Discs and tubes from 25 to 55 mm across must be held by their outside in a small three-jaw chuck; this exchange jaw serves its first guide. From the chuck's face, outward positive, the guide is 12 mm wide, narrowed to 6 from −11.5 to −4.5, and 12.4 below.

The driving spiral has 2.4 mm ridges at 5 mm pitch between radii 14 and 26.5, with tops at −14.55, floor at −17.25 and 0.75 root fillets. Seen from the chuck's face, its radius grows counterclockwise. With the jaw's inner end at 7 mm radius, groove middles lie at 18 and 23. That end can travel from 1 to 13.5 mm radius, where the jaw may reach 46 mm from the axis, and the push can be 10.5 kN. It must be told apart from the jaws of the other two guides; the guides are marked with one, two and three dots. A thousand are needed each year, for dusty indoor work.

The travel is only 12.5 mm of radius, so one gripping face can't cover 25 to 55 mm. Two inward-facing steps do. The lower, 9 mm from the inner end, holds about 20 to 45 mm; the upper, 20 mm out, starts at 42 mm, so the ranges overlap. Each is 6.5 mm high, has one 1.5 mm groove across it for grip, and is relieved at its root so that work seats flat. A tube with a wall of 3 mm or less stands on the relief's milled floor instead, 0.5 mm lower.

Both are hollowed to a 22 mm radius. Smaller work touches the middle of the step, larger work its two edges.

Five crescent teeth begin at the inner end, with the middle of the first 1 mm out; even fully closed, two of them bear on the spiral. They have 0.75 mm root fillets, because the steel is hard and the push is high. The jaw is milled from 42CrMo4, hardened through, and ground on its steps. At 30 mm long it reaches 43.5 mm from the axis when fully open. A single dot pairs it with its guide.

CAD program (OpenSCAD, mm):

```openscad
// Reverse jaw A. x runs outward from its inner end; z = 50 at the chuck's face, outward positive.

$fn = 180;
eps = 0.01;

run_play = 0.05;
guide_width = 12;
rib_from = 38.5;
rib_to = 45.5;
dot_d = 2;  // one, two or three dots pair each jaw with its guide
dot_pitch = 3;
dot_inset = 4;
tooth_fillet = 0.75;  // at the roots of the jaw's hardened teeth, as on the spiral
spiral_pitch = 5;
spiral_base = spiral_pitch / (2 * PI);
jaw_least = 1;
jaw_width = guide_width - run_play;
jaw_web = 5.6;
jaw_foot = 36.2;
jaw_tooth_tip = 33.5;
jaw_top = 66;
jaw_land = 2 * jaw_least * tan(60);
jaw_tooth = 2.4;
nose_radius = 5;  // noses and steps are ground as a set, about the axis of their own chuck
first_tooth = 1;  // the teeth begin at the nose, so that two or more of each jaw bear at every opening
tooth_convex = 13.5;  // teeth and spiral are finish-milled, and not ground after hardening
tooth_concave = 27.5;
jaw_treads = [59.5, 53];
length = 30;
teeth = 5;
risers = [20, 9];
radii = [22, 22];  // hollow steps
relief_d = 2;
relief_height = 0.4;
serration_d = 1.5;
serration_height = 3.8;
tread_relief = 4.5;
tread_relief_depth = 0.5;
step_chamfer = 0.7;
heel_chamfer = 1.2;
number = 1;

// A spot-drilled mark, from z = 0 down.
module dot() {
    translate([0, 0, -dot_d / 2])
        cylinder(r1 = 0, r2 = dot_d / 2 + eps, h = dot_d / 2 + eps, $fn = 96);
}

function dot_places(number, end) = [for (k = [0 : number - 1]) end - dot_inset - k * dot_pitch];

// Middles of the teeth of jaw 1, 2 or 3: each jaw's lie a third of a pitch further out.
function tooth_places(number, teeth) =
    [for (k = [0 : teeth - 1]) first_tooth + (k + (number - 1) / 3) * spiral_pitch];

// Halfway between a curved riser's centre and its edges, where the serrations cross it.
function riser_middle(x, radius) = x - pow(jaw_width / 2, 2) / (4 * radius);

nose_bevel = (jaw_width - jaw_land) / 2 * tan(30);

module blank() {
    translate([0, 0, jaw_tooth_tip])
        linear_extrude(jaw_top - jaw_tooth_tip)
            difference() {
                polygon([[-jaw_least, 0], [nose_bevel, -jaw_width / 2], [length, -jaw_width / 2],
                         [length, jaw_width / 2], [nose_bevel, jaw_width / 2]]);
                translate([-nose_radius, 0]) circle(nose_radius);
            }
}

// A round flank, filleted at the foot: side = 1 widens there, side = -1 narrows.
module flank(radius, side, over) {
    root = radius + side * tooth_fillet;
    rotate_extrude()
        polygon(concat(
            [[0, jaw_tooth_tip - over], [radius, jaw_tooth_tip - over]],
            [for (i = [0 : 8]) let (a = i * 90 / 8)
                [root - side * tooth_fillet * cos(a), jaw_foot - tooth_fillet + tooth_fillet * sin(a)]],
            [[root, jaw_foot + over], [0, jaw_foot + over]]));
}

// Crescent teeth fit the spiral at every radius.
module tooth(x) {
    difference() {
        translate([x + jaw_tooth / 2 - tooth_convex, spiral_base, 0]) flank(tooth_convex, 1, 1);
        translate([x - jaw_tooth / 2 - tooth_concave, spiral_base, 0]) flank(tooth_concave, -1, 2);
    }
}

module tooth_gaps() {
    difference() {
        translate([-length, -jaw_width, jaw_tooth_tip - eps])
            cube([3 * length, 2 * jaw_width, jaw_foot - jaw_tooth_tip + eps]);
        for (x = tooth_places(number, teeth)) tooth(x);
    }
}

// A step, relieved at its root and chamfered.
module step(x, tread, top, radius) {
    translate([x - radius, 0, 0])
        rotate_extrude() {
            translate([0, tread]) square([radius, jaw_top - tread + 1]);
            translate([radius - tread_relief, tread - tread_relief_depth])
                square([tread_relief, tread_relief_depth + eps]);
            translate([radius, top]) circle(step_chamfer, $fn = 4);
        }
}

module jaw() {
    tops = concat([jaw_top], jaw_treads);
    difference() {
        blank();
        tooth_gaps();

        for (side = [-1, 1])
            translate([length / 2, side * (jaw_web + jaw_width) / 2, (rib_from + rib_to) / 2])
                cube([length + 2 * eps, jaw_width, rib_to - rib_from + 2 * run_play], center = true);

        for (x = dot_places(number, length))
            translate([x, -jaw_web / 2, (rib_from + rib_to) / 2])
                rotate([90, 0, 0]) dot();

        for (i = [0 : len(risers) - 1])
            step(risers[i], jaw_treads[i], tops[i], radii[i]);

        // serrations and the heel's chamfer
        rotate([90, 0, 0])
            linear_extrude(2 * jaw_width, center = true) {
                translate([length, jaw_top]) circle(heel_chamfer, $fn = 4);
                for (i = [0 : len(risers) - 1])
                    translate([riser_middle(risers[i], radii[i]), jaw_treads[i]]) {
                        translate([0, relief_height]) circle(d = relief_d, $fn = 96);
                        translate([0, serration_height]) circle(d = serration_d, $fn = 96);
                    }
            }
    }
}

jaw();
```
